An infrared ranger has to stand upright on the arm of a hobby servo, which swings it from side to side. Two brackets hold it, one at each end; design one that serves for both. We need two a year.

Measure from the pan axis at the arm's top face. The arm is 2.5 mm thick and 9 mm wide near its ends, with a 3.2 mm hole 18.5 mm out on each side. The ranger has 3.2 mm holes at the same spacing, in ears 1.5 mm thick. Its body is 13 mm high, centred on those holes, and 12 mm deep from the back of the ears. Centre that depth over the pan axis, and keep the body clear of the arm.

A knock at one end of the ranger's face can put 20 N on one bracket, pushing back. Indoor use, M3 screws.

This is a plain angle, laser-cut from 1 mm 5052-H32 aluminium and bent once. It is symmetrical across its 9 mm width, which lies along the arm, so one shape fits both ends.

To centre the 12 mm deep ranger, its back must lie 6 mm behind the pan axis. The foot's hole is therefore 7 mm from the outside corner: 6 plus the sheet's thickness. The foot is 11.5 mm long.

The ranger's hole stands 10.5 mm above the arm, which leaves 4 mm under the 13 mm body. With 20 N at that height the lever to the middle of the foot is 10 mm. The stress is 200 N·mm / (9 × 1² / 6) = 133 MPa, about 70% of this sheet's yield.

The leg is 16 mm high. It also has a spare 2.2 mm hole at 5.2 mm and a half-round notch in its top edge.

The model, in CadQuery:

```python
"""Head bracket. The origin is the outside corner, level with the arm's top face and 7 mm behind the pan axis; y points forward."""

import cadquery as cq

M3_HOLE, M2_HOLE = 3.2, 2.2
RANGER_BACK, RANGER_RISE = 6, 10.5
SHEET, BEND_R = 1, 1
HEAD_BRACKET_W, HEAD_BRACKET_FOOT, HEAD_BRACKET_H, HEAD_SPARE_HOLE_Z = 9, 11.5, 16, 5.2


def angle_bracket(width, foot, leg, thick, corner, foot_holes, leg_holes):
    """Holes are (x, distance from the corner, diameter)."""
    bracket = (
        cq.Workplane("YZ")
        .polyline([(0, 0), (foot, 0), (foot, thick), (thick, thick), (thick, leg), (0, leg)])
        .close()
        .extrude(width / 2, both=True)
        .edges(cq.selectors.NearestToPointSelector((0, thick, thick)))
        .fillet(BEND_R * thick)
        .edges(cq.selectors.NearestToPointSelector((0, 0, 0)))
        .fillet((BEND_R + 1) * thick)
        .edges("(|Z and >Y) or (|Y and >Z)")
        .fillet(corner)
    )
    for x, y, d in foot_holes:
        bracket = bracket.cut(cq.Workplane("XY").center(x, y).circle(d / 2).extrude(thick))
    for x, z, d in leg_holes:
        bracket = bracket.cut(cq.Workplane("XZ").center(x, z).circle(d / 2).extrude(-thick))
    return bracket


HEAD_BRACKET = dict(width=HEAD_BRACKET_W, foot=HEAD_BRACKET_FOOT, leg=HEAD_BRACKET_H, thick=SHEET, corner=1,
                    foot_holes=[(0, RANGER_BACK + SHEET, M3_HOLE)],
                    leg_holes=[(0, RANGER_RISE, M3_HOLE), (0, HEAD_SPARE_HOLE_Z, M2_HOLE), (0, HEAD_BRACKET_H, M2_HOLE)])

result = angle_bracket(**HEAD_BRACKET)
```
